This piece joins a servomotor to the back of a reducer on one axis, in the shoulder of a robot arm. With the reducer's rear face as datum, the reducer has a recess of 82 mm, 2 mm deep, and six M5 threads 9 mm deep on a 96 mm circle; the motor's face must stand 12 mm behind the datum, and has a 50 mm pilot 2.5 mm high, four M5 screws on a 70 mm circle, and a body whose corners reach 78 mm across. The motor side also takes a cable bracket on two M3 screws 8 mm apart, centred 46 mm below the axis and 2 mm to one side, on a line rising 15° that way, and an M4 earth screw 35.5 mm above it. All this sits in a 112 mm bore, the motor's peak torque is 6.1 N m, and 400 are needed yearly.

The load is small; what matters is that motor and reducer share one axis. A turned ring does that: a spigot of 81.96 mm, 1.5 mm high, enters the reducer's recess, and a 50 mm bore takes the motor's pilot. I choose 6061, which is light and leads the motor's heat away.

The ring is 12 mm thick, as the motor's place demands, and 110 mm across to pass the 112 mm bore. The six screws to the reducer sit outside the motor's corners. Their heads are sunk in 5.5 mm deep counterbores, so they lie below the motor's face, with 6.5 mm of metal under them. An M5 × 14 then has 7.5 mm of thread in the reducer.

The four motor threads go right through, where the spigot makes the ring 13.5 mm thick. The bracket and earth threads are tapped in the same face.

CAD program (CadQuery, mm):

```python
"""J2 motor adapter.

Turned about the y axis, with z up: the reducer's rear face lies at y = -24, and the motor's face at y = -12.
"""

import math
import cadquery as cq

BREAK = 0.3  # chamfer on turned edges
PLAY = 0.04  # off the diameter of a spigot
SHEET = 1.5
PITCH = {3: 0.5, 4: 0.7}
CLEAR = {5: 5.5}
WASHERS = {4: (4.3, 9, 0.8)}  # ISO 7089


def tapped(size, length, grip, x, z):
    """A cutter for a blind thread in the motor's face; grip is what lies between head and face."""
    depth = math.ceil(length - grip + 1.5 * PITCH[size])
    core, deep = (size - PITCH[size]) / 2, depth + 2 * PITCH[size]
    tip = deep + core * math.tan(math.radians(20))
    return (
        cq.Workplane("XY")
        .polyline([(0, 0), (size / 2, 0), (size / 2, -depth), (core, -depth), (core, -deep), (0, -tip)])
        .close()
        .revolve(360, (0, 0), (0, 1))
        .translate((x, J2_MOTOR_FACE, z))
    )


SERVO_PILOT, SERVO_CIRCLE = 50, 70
PILOT = 1.5  # how deep the spigot enters the reducer's recess
TIE_PITCH = 8
J2_OUTPUT = -69
J2_LENGTH = 45
J2_SEAT = J2_OUTPUT + J2_LENGTH
J2_MOTOR_FACE, J2_ADAPTER = J2_SEAT + 12, 110
J2_ADAPTER_CIRCLE, J2_ADAPTER_GRIP = 96, 6.5
HUB_TIE_SLANT = 105
J2_ROOM = 82  # the bore of the J2 unit's input side

# flange, spigot and bore
body = (
    cq.Workplane("XZ", origin=(0, J2_MOTOR_FACE, 0))
    .circle(J2_ADAPTER / 2)
    .extrude(J2_MOTOR_FACE - J2_SEAT)
    .faces("<Y")
    .edges()
    .chamfer(BREAK)
    .faces("<Y")
    .workplane()
    .circle((J2_ROOM - PLAY) / 2)
    .extrude(PILOT)
    .faces("<Y")
    .workplane()
    .hole(SERVO_PILOT)
    .faces("<Y or >Y")
    .edges()
    .chamfer(BREAK)
)

# counterbores and screw holes, then motor threads
result = (
    body.copyWorkplane(cq.Workplane("ZX", origin=(0, J2_MOTOR_FACE, 0)))
    .polarArray(J2_ADAPTER_CIRCLE / 2, 90, 360, 6)
    .cboreHole(CLEAR[5], 9.5, J2_MOTOR_FACE - J2_SEAT - J2_ADAPTER_GRIP)
    .polarArray(SERVO_CIRCLE / 2, 45, 360, 4)
    .hole(5)
)

# bracket thread
for angle in (HUB_TIE_SLANT + 90, HUB_TIE_SLANT + 270):
    a = math.radians(angle)
    result = result.cut(
        tapped(3, 8, SHEET, 2 + TIE_PITCH / 2 * math.cos(a), -46 + TIE_PITCH / 2 * math.sin(a))
    )

# earth thread
result = result.cut(tapped(4, 8, WASHERS[4][2], 0, 35.5))
```
